- What it does: locks a 28 mm ball in its seat by hand, and eases to let it move.
- Heights are from the ball's centre.
- It screws on a spigot whose top is at -2.5: right-hand thread, 31.6 mm outside, pitch 2, grooves 0.8 deep, 0.35 flat at the root, 40° flanks, running down to -16.5. A fixed arm lies below -17.5.
- The ball carries a post with an 11 mm neck that widens to 20 mm. The collar must drop over it, and let it lean at least 15°.
- Squeeze wanted: 390 N along the axis, which takes 3 N m. One hand pushes at two places with about 45 N each.
- Stay inside a 90 mm circle.
- Indoor use, cheap, 200,000 a year.

Two pushes of 45 N make 3 N m only at about 34 mm radius, so five spokes reach out from a 38 mm barrel, 75.4 mm over their tips. A lone spoke would see 45 x 14 / 18 = 35 MPa at its root, about the yield of polypropylene, so a ring ties them together and shares the load.

The opening is 20.6 mm, which passes the 20 mm post and holds the ball. From there out to 22.2 mm the lip is shaped to the ball. It carries about 610 N on 84 mm², or 7 MPa, which polypropylene stands. A slightly flared rim ends the lean at 21.5°.

The thread has 0.15 mm of play, and a plain mouth 3 mm deep centres the collar before it engages. More than 2 mm of travel is left after the lip touches.

It is injection moulded, parted through spokes and ring, with thread and lip on an unscrewing core. The spokes' flat tops keep them thinner.

The model, in CadQuery:

```python
"""Collar. z = 0 is the lower end of its barrel, 12.5 mm below the ball's centre when the lip touches.

SPIGOT_TOP, THREAD_Z, BALL_Z and COLLAR_Z are heights in the whole clamp, where the ball's centre is at 113.
"""

from math import radians, sqrt, tan
import cadquery as cq

DRAFT = 1
FACE_DRAFT = 3
SPIGOT_D = 31.6
SPIGOT_TOP = 110.5
PITCH, THREAD_Z, THREAD_DEPTH, THREAD_FLAT, FLANK = 2, 96.5, 0.8, 0.35, 40
THREAD_PLAY, TAKE_UP = 0.15, 0.12  # locked, the collar is drawn up against the flanks
COLLAR_TURNS, LEAD_IN, PILOT_D, PILOT_H = 6, 0.8, 32, 3  # a plain mouth centres the collar before its thread starts
BALL_D = 28
BALL_Z = 113
BARREL_D, COLLAR_Z, COLLAR_H, COLLAR_EDGE = 38, 100.5, 22, 1.2
OPENING_D, OPENING_FLARE, CROWN = 20.6, 0.4, 1.5  # the flare, at the top of the crowned roof, is the post's tilt stop
LIP_D, ROOF_SLOPE, ROOF_FILLET = 22.2, 35, 2.2  # the lip bears high on the ball, from the opening out to LIP_D
SPOKES, SPOKE_ANGLE, SPOKE_Z = 5, 9, 16
SPOKE_ROOT_R, SPOKE_ROOT_D, SPOKE_R, SPOKE_END_D = 17, 5.4, 34, 7.4
SPOKE_FLAT = 2.4  # above the spoke's axis: a flat top keeps it thin enough to mould
RING_R, RING_D = 27.5, 3.8
GRIP_W, GRIP_H, GRIP_Z, GRIP_EDGE = 5.2, 1, 0.5, 0.9
COLLAR_TURN = 39


def on_ball(diameter, known):
    """The other coordinate of a point on a ball's outline."""
    return sqrt((diameter / 2) ** 2 - known**2)


def lean(height, angle=DRAFT):
    return height * tan(radians(angle))


def thread_groove(root, mouth):
    """One turn of the collar thread's groove, between two radii, starting on +x at z = 0."""
    wide = THREAD_FLAT + 2 * lean(abs(mouth - root), FLANK)
    relief = lean(THREAD_FLAT / 2, FACE_DRAFT)
    path = cq.Wire.makeHelix(PITCH, PITCH, root)
    return (
        cq.Workplane("XZ")
        .polyline([(root + relief, -THREAD_FLAT / 2), (mouth, -wide / 2), (mouth, wide / 2), (root - relief, THREAD_FLAT / 2)])
        .close()
        .sweep(path, isFrenet=True)
    )


r, root = BARREL_D / 2, SPIGOT_D / 2 + THREAD_PLAY
centre, engaged, crest = BALL_Z - COLLAR_Z, SPIGOT_TOP - COLLAR_Z, root - THREAD_DEPTH
lip_in, lip_mid, lip_out = (
    (d / 2, centre + on_ball(BALL_D, d / 2)) for d in (OPENING_D, (OPENING_D + LIP_D) / 2, LIP_D)
)
roof = lip_out[1] - lean(crest - LIP_D / 2, ROOF_SLOPE)
roof_corner, shoulder = (crest - lean(roof - engaged), roof), (r - lean(COLLAR_H - SPOKE_Z), COLLAR_H)
pilot = PILOT_D / 2 + lean(PILOT_H)
mouth = [(crest + lean(engaged - PILOT_H), PILOT_H + lean(THREAD_DEPTH, FLANK)), (PILOT_D / 2, PILOT_H),
         (pilot, LEAD_IN), (pilot + LEAD_IN, 0)]
groove = thread_groove(root, crest - 0.1)
groove_z = (THREAD_Z - COLLAR_Z + PITCH * (180 + COLLAR_TURN) / 360 + TAKE_UP) % PITCH
spoke = (
    cq.Workplane("XY")
    .polyline([(SPOKE_ROOT_R, 0), (SPOKE_ROOT_R, SPOKE_ROOT_D / 2), (SPOKE_R, SPOKE_END_D / 2)])
    .threePointArc(
        (SPOKE_R + on_ball(SPOKE_END_D, SPOKE_END_D / 4), SPOKE_END_D / 4),
        (SPOKE_R + SPOKE_END_D / 2, 0),
    )
    .close()
    .revolve(360, (0, 0, 0), (1, 0, 0))
    .cut(
        cq.Workplane("XY", origin=(0, 0, SPOKE_FLAT))
        .box(3 * SPOKE_R, SPOKE_R, SPOKE_R, centered=(True, True, False))
    )
)

# barrel, with the lip that bears on the ball
collar = (
    cq.Workplane("XZ")
    .polyline([lip_out, roof_corner, *mouth, (r - lean(SPOKE_Z), 0), (r, SPOKE_Z), shoulder,
               (OPENING_D / 2 + OPENING_FLARE, COLLAR_H + CROWN), lip_in])
    .threePointArc(lip_mid, lip_out)
    .close()
    .revolve(360, (0, 0, 0), (0, 1, 0))
)
for height, radius in ((roof, ROOF_FILLET), (COLLAR_H, COLLAR_EDGE)):
    collar = collar.edges(cq.selectors.NearestToPointSelector((0, 0, height))).fillet(radius)

# a grip rib under each spoke
grip = (
    cq.Workplane(cq.Plane((r, 0, SPOKE_Z), (1, 0, 0), (0, 0, -1)))
    .placeSketch(cq.Sketch().rect(2 * GRIP_H, GRIP_W).vertices().fillet(GRIP_EDGE))
    .extrude(SPOKE_Z - GRIP_Z, taper=DRAFT)
)
angles = [SPOKE_ANGLE + 360 / SPOKES * i for i in range(SPOKES)]
for angle in angles:
    collar = collar.union(grip.rotate((0, 0, 0), (0, 0, 1), angle))

# spokes and their ring
for angle in angles:
    collar = collar.union(spoke.translate((0, 0, SPOKE_Z)).rotate((0, 0, 0), (0, 0, 1), angle))
ring = (
    cq.Workplane("XZ")
    .moveTo(RING_R, SPOKE_Z)
    .circle(RING_D / 2)
    .revolve(360, (0, 0, 0), (0, 1, 0))
)
collar = collar.union(ring)

for turn in range(COLLAR_TURNS):
    collar = collar.cut(groove.translate((0, 0, groove_z + turn * PITCH)))

result = collar
```
